We need a short link that turns the straight pull of a nut into the swing of a robot finger.

Take the knuckle axis as datum. The nut's pin slides on a line 5 mm in front of it, and lies 7.0 mm below it when the finger is open. The finger's crank pin sits 8 mm from the axis, 6.6 in front and 4.5 above when open, and turns down through 90°. Both pins are hardened steel, 3 mm m6, and held in their forks; the link turns on them. Both forks have slots 3.2 mm wide. Round the nut's pin there is 2.9 mm of room to the fork's floor.

The pull is 169 N at full fingertip force, and up to 1.2 kN when the finger is knocked. Grease is allowed; there is no seal. 800 a year, four in each hand.

The two pin positions fix the eyes 11.6 mm apart. The rest is a question of wear, since both eyes turn under load with every grip.

There is no room for bushes: 2.9 mm round a 3 mm pin leaves 1.4 mm of metal. I therefore make the whole link of bearing bronze and let it run straight on the hardened pins, greased. At 3 mm thick it fills the slot with 0.1 mm free on each side, and the pressure in the eyes is 169 / (3 × 3) = 19 MPa.

The eyes have a radius of 2.7 mm, and the sides run straight between them at 5.4 mm. Beside a bore 7.1 mm² is left, so a 1.2 kN knock gives 170 MPa, which hard-rolled bronze bears. The outline is laser-cut from sheet. The bores are then reamed to 3.03 mm, because a laser edge is too rough to run on. Last, it is blackened.

CAD program (build123d, mm):

```python
"""Drag link. Bearing bronze, greased, on hardened pins: 19 MPa in the eyes at full fingertip force.

The origin is on the nut's pin, not on the knuckle axis; x runs to the crank pin, and z = 0 is one face."""

from build123d import *

PIVOT_D = 3
DRAG_L = 11.6
DRAG_T = 3
DRAG_EYE_R = 2.7
DRAG_BORE = PIVOT_D + 0.03
length = DRAG_L
width = 2 * DRAG_EYE_R
thickness = DRAG_T
eye_r = DRAG_EYE_R
bore = DRAG_BORE

with BuildPart() as bar:
    with BuildSketch() as outline:
        with Locations((length / 2, 0)):
            Rectangle(length, width)
        with Locations((0, 0), (length, 0)):
            Circle(eye_r)
            Circle(bore / 2, mode=Mode.SUBTRACT)
        if width < 2 * eye_r:
            fillet([v for v in outline.vertices() if abs(abs(v.Y) - width / 2) < 1e-3], 3)
    extrude(amount=thickness)

result = bar.part
```
